In our power-off brake one moving plate does the work. Three springs push it against a friction ring on the shaft; a magnet pulls it back to let the shaft turn.

The magnet's poles are two flat rings on the motor's axis, one from 9 to 21 mm diameter, the other from 34 to 52 mm. The springs press between them and the plate with 63 N in all, at radius 21.5. On the other side is the friction ring, 26 to 38 mm. The plate slides 0.15 mm, or 0.3 mm when the ring is worn, on three 3 mm pins at radius 21.5, 120° apart, with a spring 40° to one side of each. The pins stop it turning against 0.35 N m. A 7 mm shaft passes through.

It runs dry, up to 90 °C, and must lift quickly. Plan for 20,000 a year.

The plate carries the magnet's flux, so it is mild steel. A flat outline with three guides is a single blank, stamped from 3 mm DC01 strip.

Both faces are then ground, to 2.8 mm, because a gap of 0.15 mm leaves no room for a bowed plate. At the edge of the inner pole the flux has π × 21 × 2.8 = 185 mm² to pass through. The weight stays near 40 g, which helps it lift fast.

The outside is 50 mm, which covers most of the outer pole, and the bore is 9 mm like the pole's. The guides are open notches, 3.4 mm wide, so each pin has 0.2 mm at either side and 0.4 mm at the bottom. Shared by three pins, the braking torque puts 0.35 / (3 × 0.0215) = 5.4 N on each. Phosphating protects the dry faces and leaves no soft metal for the friction ring to smear.

CAD program (build123d, mm):

```python
"""Brake armature."""

from math import cos, radians, sin
from build123d import *

YOKE_BORE = 9
BRAKE_R = 21.5
PIN_ANGLES = (115, 235, 355)
PIN_D = 3
PIN_PLAY = 0.4
ARMATURE_D = 50
ARMATURE_THICK = 2.8


def polar(radius, angle, z=0):
    return Vector(radius * cos(radians(angle)), radius * sin(radians(angle)), z)


def around(radius, angles):
    return [Pos(polar(radius, a)) * Rot(0, 0, a) for a in angles]


def outline(points, plane=Plane.XZ):
    """A closed sketch; a third number rounds that corner."""
    with BuildSketch() as sketch:
        with BuildLine():
            Polyline([p[:2] for p in points], close=True)
        make_face()
        for x, y, radius in (p for p in points if len(p) == 3):
            fillet(sketch.vertices().sort_by_distance((x, y, 0))[0], radius)
    return plane * sketch.sketch


def annulus(outer, inner, z=0):
    with BuildSketch(Plane.XY.offset(z)) as sketch:
        Circle(outer / 2)
        Circle(inner / 2, mode=Mode.SUBTRACT)
    return sketch.sketch


def both_sides(points):
    return points + [(p[0], -p[1], *p[2:]) for p in reversed(points)]


def pin_notch():
    half = (PIN_D + PIN_PLAY) / 2
    return both_sides([(ARMATURE_D / 2 + 2, half), (BRAKE_R - half - 0.2, half, 1.5)])


with BuildPart() as armature:
    with BuildSketch():
        add(annulus(ARMATURE_D, YOKE_BORE))
        with Locations(around(0, PIN_ANGLES)):
            add(outline(pin_notch(), Plane.XY), mode=Mode.SUBTRACT)
    extrude(amount=ARMATURE_THICK)

result = armature.part
```
